- Drives the output gear of a small servo; it sees the highest tooth load in the train.
- Runs free on a fixed 1.5 mm steel pin. Datum: this axis, z = 0 at the wheel's underside; mm.
- Input: pinion of module 0.35, 8 teeth, 25°, shift +0.25, centre distance 6.45, z −0.4 to 2.35. Reduction 29 to 8.
- Output: wheel of module 0.45, 22 teeth, 25°, shift −0.2, centre distance 6.75 on the opposite side, z 2.5 to 6.9. Reduction 22 to 8.
- It rides on the end of another gear's pinion, 3.5 mm over the tips, at z 0. A fixed 3.2 mm boss faces it at z 7.05.
- At stall 0.113 N m: 22 N at the wheel, 59 N at the pinion. About 300 rpm running free.
- 200,000 a year; greased; −10 to 50 °C.

With 59 N on an eight-tooth pinion, face width is what I can still add. The pinion is 4.8 mm long and covers the output wheel's whole 4.4 mm face. I estimate 70 MPa in its roots at stall, so the gear is moulded in PA6-GF30 and has full round roots; a stall test at 50 °C has to confirm it.

The 29-tooth wheel has a 2.1 mm face and passes 0.4 mm under the output wheel. Its underside is dished 0.5 mm deep between a 3.0 mm hub and the rim. The hub rides on the gear below, and the dish keeps the gate mark off that contact.

The bore is 1.53 mm, for 0.03 mm of play. It leaves 0.56 mm of plastic under the pinion's roots. The gear ends at 6.9 mm and so floats 0.15 mm.

The model, in CadQuery:

```python
"""Third gear."""

import math
import cadquery as cq

LEAD_IN = 0.2
OUTPUT_CENTRES = 6.75
SECOND_CENTRES = 6.45
STAGE_3 = (0.35, 8, 29, SECOND_CENTRES, 0.04, 0.25, 0.05, 0.95)
STAGE_4 = (0.45, 8, 22, OUTPUT_CENTRES, 0.03, 0.2, 0.05, 0.98)
PRESSURE_ANGLE = 25
ROOT_CLEARANCE, ROOT_ROUND = 0.25, 0.45  # in modules
MIDDLE_PIN_D = 1.5
RUN_PLAY = 0.03
PASS_GAP = 0.4
GEAR1_Z = 17.85
GEAR1_HUB_H = 1.25
GEAR2_FACE = 1.2
GEAR3_FACE, GEAR3_HUB_D, GEAR3_DISH_DEEP = 2.1, 3.0, 0.5
RIM_T = 1.2
GEAR2_Z = GEAR1_Z + GEAR1_HUB_H + PASS_GAP
GEAR3_Z = GEAR2_Z + GEAR2_FACE + PASS_GAP
OUTPUT_Z = GEAR3_Z + GEAR3_FACE + PASS_GAP
OUTPUT_FACE = 4.4
SHUT_OFF = 3
TRAIN_TOP = OUTPUT_Z + OUTPUT_FACE


def level(z):
    return cq.Workplane("XY", origin=(0, 0, z))


def polar(radius, angle):
    return radius * math.cos(math.radians(angle)), radius * math.sin(math.radians(angle))


def gear_shift(stage, wheel):
    """Profile shift in modules. The wheel takes what the centre distance leaves."""
    module, small, large, centres, _, shift, _, _ = stage
    return centres / module - (small + large) / 2 - shift if wheel else shift


def gear_radii(stage, wheel):
    """Root and tip radius of a stage's pinion or wheel."""
    module, small, large, *_, addendum = stage
    pitch = module * ((large if wheel else small) / 2 + gear_shift(stage, wheel))
    return pitch - (1 + ROOT_CLEARANCE) * module, pitch + module * (1 if wheel else addendum)


def gear_outline(stage, wheel, toward, z=0):
    """Involute teeth with full round roots. A pinion turns a tooth, and a wheel a gap, toward its mate."""
    module, small, large, _, backlash, _, gain, _ = stage
    teeth, gain = (large, -gain) if wheel else (small, gain)
    root, tip = gear_radii(stage, wheel)
    alpha = math.radians(PRESSURE_ANGLE)
    base = module * teeth / 2 * math.cos(alpha)
    thickness = module * (math.pi / 2 + 2 * gear_shift(stage, wheel) * math.tan(alpha) + gain) - backlash / 2

    def half_angle(radius):
        roll = math.acos(min(base / radius, 1))
        return math.degrees(thickness / (module * teeth) + math.tan(alpha) - alpha - math.tan(roll) + roll)

    pitch, gullet = 360 / teeth, root + ROOT_ROUND * module
    foot = max(base, gullet)
    arcs = [(0, 0.45, 1)] if wheel else [(0, 0.1, 0.3), (0.3, 0.6, 1)]  # a pinion's flank is curved more, and takes two arcs

    def flank(share, middle, side):
        radius = foot + (tip - foot) * share
        return polar(radius, middle + side * half_angle(radius))

    first = toward + wheel / 2 * pitch
    outline = level(z).moveTo(*polar(gullet, first - half_angle(foot)))
    for k in range(teeth):
        middle = first + k * pitch
        if foot > gullet:
            outline = outline.lineTo(*flank(0, middle, -1))
        for _, mid, end in arcs:
            outline = outline.threePointArc(flank(mid, middle, -1), flank(end, middle, -1))
        outline = outline.threePointArc(polar(tip, middle), flank(1, middle, 1))
        for start, mid, _ in reversed(arcs):
            outline = outline.threePointArc(flank(mid, middle, 1), flank(start, middle, 1))
        if foot > gullet:
            outline = outline.lineTo(*polar(gullet, middle + half_angle(foot)))
        outline = outline.threePointArc(
            polar(root, middle + pitch / 2), polar(gullet, middle + pitch - half_angle(foot))
        )
    return outline.close()


# Wheel of stage 3 and pinion of stage 4, on a hub that rides on the first gear; the dish takes the gate mark
height = TRAIN_TOP - GEAR3_Z
wheel = gear_outline(STAGE_3, True, 270).extrude(GEAR3_FACE)
pinion = gear_outline(STAGE_4, False, 90, GEAR3_FACE).extrude(height - GEAR3_FACE)

dish_r = gear_radii(STAGE_3, True)[0] - RIM_T
draft = GEAR3_DISH_DEEP * math.tan(math.radians(SHUT_OFF))
dish = (
    cq.Workplane("XZ")
    .polyline([
        (GEAR3_HUB_D / 2, 0),
        (dish_r, 0),
        (dish_r - draft, GEAR3_DISH_DEEP),
        (GEAR3_HUB_D / 2 + draft, GEAR3_DISH_DEEP),
    ])
    .close()
    .revolve(360, (0, 0, 0), (0, 1, 0))
)

bore = MIDDLE_PIN_D + RUN_PLAY
result = (
    wheel.union(pinion)
    .cut(dish)
    .faces(">Z")
    .workplane(origin=(0, 0, height))
    .cskHole(bore, bore + 2 * LEAD_IN, 90)
)
```
